Design the bearing carrier on which one side of a rover rocks about its cross shaft. Ten a year.

Datum is the outer face of the side beam. The beam is a tube 30 mm wide and 35 mm high, of 1.5 mm wall, with a 28 mm hole through both walls. Behind it lies a stop plate with a 28 mm recess, 2.5 mm deep, which the carrier should centre. Beam and plate have four holes in line on a 25 mm square, for M3 screws.

The shaft has 12 mm journals. Its shoulder is 32 mm inward of the datum and its end 5.2 mm outward; a 15 mm washer closes that end. Between the bearings the shaft stays 12 mm thick. Use two 6901 bearings, sealed on both sides (12 x 24 x 6 mm), as far apart as the shaft allows.

The side rocks 25° each way. A push on a wheel puts up to 34 N·m across the pivot. Dusty indoor floors.

Spacing the bearings widely is the whole task, because it divides the 34 N·m. One seat opens at the outer face of a 5 mm flange, the other at the barrel's inner end, 32 mm behind the datum. Their centres are 31 mm apart, so each bearing takes 34/0.031 = 1.1 kN.

The barrel is 27.96 mm across and fits both walls of the beam. It stands 2 mm out of the back, where it centres the stop plate. The bore between the seats is 19 mm, which gives each outer ring a shoulder.

Between the walls the barrel is waisted to 22 mm to save weight. Even if all 34 N·m ran through that 1.5 mm wall, the stress would be 34,000/464 = 73 MPa, easy for 6061-T6.

It is turned in two chuckings. The flange is then milled to a 35 mm square, flush with the beam, and drilled for the four screws.

CAD program (FreeCAD, mm):

```python
"""Pivot housing."""

import FreeCAD as App
import Part
from FreeCAD import Vector

CLEARANCE = {3: 3.4, 4: 4.5}
ROCKER_BEARING = (12, 24, 6, 15.8)  # 6901: bore, outside, width, inner ring
SLIP = 0.02  # taken off a journal or pilot
BEARING_PRESS = 0.01
ROCKER_SEAT = ROCKER_BEARING[1] - BEARING_PRESS
LEAD_IN = 0.4
BEAM_W = 30
FLANGE_W, FLANGE_T, FLANGE_R, FLANGE_SCREWS = 35, 5, 5, 25
FLANGE_HOLES = [(i * FLANGE_SCREWS / 2, j * FLANGE_SCREWS / 2) for i, j in ((-1, -1), (-1, 1), (1, 1), (1, -1))]
BARREL_D, BARREL_L, BARREL_BORE = 28, BEAM_W + 2, 19
WAIST_D, WAIST_FROM, WAIST_TO = 22, -24, -4  # saves weight


def rims(part, d, z):
    """The circular edges of diameter d at height z."""
    return [
        e for e in part.Edges
        if isinstance(e.Curve, Part.Circle)
        and abs(2 * e.Curve.Radius - d) < 0.005
        and abs(e.Curve.Center.z - z) < 0.005
    ]


seat, width = ROCKER_SEAT, ROCKER_BEARING[2]

flange = Part.makeBox(FLANGE_W, FLANGE_W, FLANGE_T, Vector(-FLANGE_W / 2, -FLANGE_W / 2, 0))
flange = flange.makeFillet(FLANGE_R, [e for e in flange.Edges if e.BoundBox.ZLength > FLANGE_T / 2])
barrel = Part.makeCylinder((BARREL_D - 2 * SLIP) / 2, BARREL_L, Vector(0, 0, -BARREL_L))
housing = flange.fuse(barrel).removeSplitter()

waist_length = WAIST_TO - WAIST_FROM
waist = Part.makeCylinder(BARREL_D, waist_length, Vector(0, 0, WAIST_FROM))
waist = waist.cut(Part.makeCylinder(WAIST_D / 2, waist_length, Vector(0, 0, WAIST_FROM)))
housing = housing.cut(waist)

housing = housing.cut(Part.makeCylinder(BARREL_BORE / 2, BARREL_L + FLANGE_T + 2, Vector(0, 0, -BARREL_L - 1)))
for z in (FLANGE_T - width, -BARREL_L):
    housing = housing.cut(Part.makeCylinder(seat / 2, width, Vector(0, 0, z)))
housing = housing.removeSplitter()

housing = housing.makeChamfer(
    LEAD_IN,
    rims(housing, seat, FLANGE_T) + rims(housing, seat, -BARREL_L) + rims(housing, BARREL_D - 2 * SLIP, -BARREL_L),
)

for x, y in FLANGE_HOLES:
    housing = housing.cut(Part.makeCylinder(CLEARANCE[3] / 2, FLANGE_T + 2, Vector(x, y, -1)))

result = housing
Part.show(result)
```
